Two of these plates form the mast that carries a glass lifter's boom. From the ground under the front axle, x forward and z up, the boom's pivot housing, 70 mm across, passes through at -1535, 1320 and pulls up with as much as 45 kN per plate. In front, the plate meets the back of a bulkhead that leans back 15° from x -1110, z 120 and ends at z 1240. It stands on a deck at z 410 that reaches forward to x -1555; below that, a steered drive unit sweeps everything behind x -1555. A 6 mm plate closes the mast's back at x -1620. Equipment boxes hang outside on M8 screws at (-1555, 860), (-1555, 1090), (-1350, 860) and (-1405, 1090), devices on M8 at (-1525, 1000) and (-1395, 1000) and on M6 at (-1525, 1085) and (-1435, 1085). Hoses pass in a 120 × 75 grommet centred at (-1460, 887). Outdoor use; 400 a year.

Pull at the pivot has to spread into the bulkhead and the deck, so the plate is narrow at the top and widens downward along the bulkhead. Round the pivot I leave a radius of 85 mm. That keeps about 100 mm of steel beside the 70 mm housing, and 45 kN on 100 × 12 mm is 38 MPa.

The material is 12 mm S355, laser-cut. The front edge follows the bulkhead's lean over about a metre, from z 270 to z 1240, which gives a long weld and lets the bulkhead stiffen the mast. From the deck, the lower edge slopes down to z 270, ahead of the drive unit's sweep.

The threads for boxes and devices are tapped directly in the plate; 12 mm is enough for M8 and saves welded nuts. The hose window has 25 mm corners. Both plates have the same holes, so one part serves either side, though some holes stay unused.

The model, in OpenSCAD:

```openscad
// Mast side, drawn lying flat: x is the machine's x, y is its height z, and the thickness runs along z.

$fn = 192;

PLATE = 12;
SLIP = 0.2;  // play of a piece that is welded into a cut hole or slot
FLOOR_Z = 120;
// the bulkhead's back: its foot, and how far it leans toward the tail
HEEL_X = -1110;
LEAN = 15;
BULKHEAD_TOP = 1240;
KEEL_LOW = 270;
TAIL_LOW = 398;
TAIL_KNEE_X = -1530;
PIVOT = [-1535, 1320];
MAST_R = 85;
MAST_BOSS_D = 70;
MAST_BACK_X = PIVOT[0] - MAST_R;
BOX_SCREWS = [[-1555, 860], [-1555, 1090], [-1350, 860], [-1405, 1090]];
UNIT_SCREWS = [[-1525, 1000], [-1395, 1000]];  // traction controller and hand valve
MAST_WINDOW = [-1520, -1400, 850, 925];  // from the valve box into the mast
RECEIVER_AT = [-1480, 1085];
RECEIVER_SPAN = 90;
WINDOW_R = 25;
SIDES = [-1, 1];
eps = 1;

// x of the bulkhead's back at the height z.
function lean_x(z) = HEEL_X - (z - FLOOR_Z) * tan(LEAN);

function feet(at, span) = [for (s = SIDES) [at[0] + s * span / 2, at[1]]];

RECEIVER_SCREWS = feet(RECEIVER_AT, RECEIVER_SPAN);

module outline() {
    back = [MAST_BACK_X, TAIL_LOW + PLATE];
    knee = [TAIL_KNEE_X, TAIL_LOW + PLATE];
    toe = [lean_x(KEEL_LOW), KEEL_LOW];
    top = [lean_x(BULKHEAD_TOP), BULKHEAD_TOP];

    // the mast, rounded about its pivot
    hull() {
        translate(PIVOT) circle(r = MAST_R);
        polygon([back, knee, top]);
    }
    // down along the bulkhead to the keel
    polygon([back, knee, toe, top]);
}

module holes(d, places) {
    for (p = places)
        translate([p[0], p[1], -eps]) cylinder(d = d, h = PLATE + 2 * eps);
}

module window(span, r) {
    translate([span[0], span[2], -eps])
        linear_extrude(PLATE + 2 * eps)
            offset(r = r) offset(delta = -r)
                square([span[1] - span[0], span[3] - span[2]]);
}

module mast_side() {
    difference() {
        linear_extrude(PLATE) outline();
        holes(MAST_BOSS_D + SLIP, [PIVOT]);
        holes(8, concat(BOX_SCREWS, UNIT_SCREWS));
        holes(6, RECEIVER_SCREWS);
        window(MAST_WINDOW, WINDOW_R);
    }
}

mast_side();
```
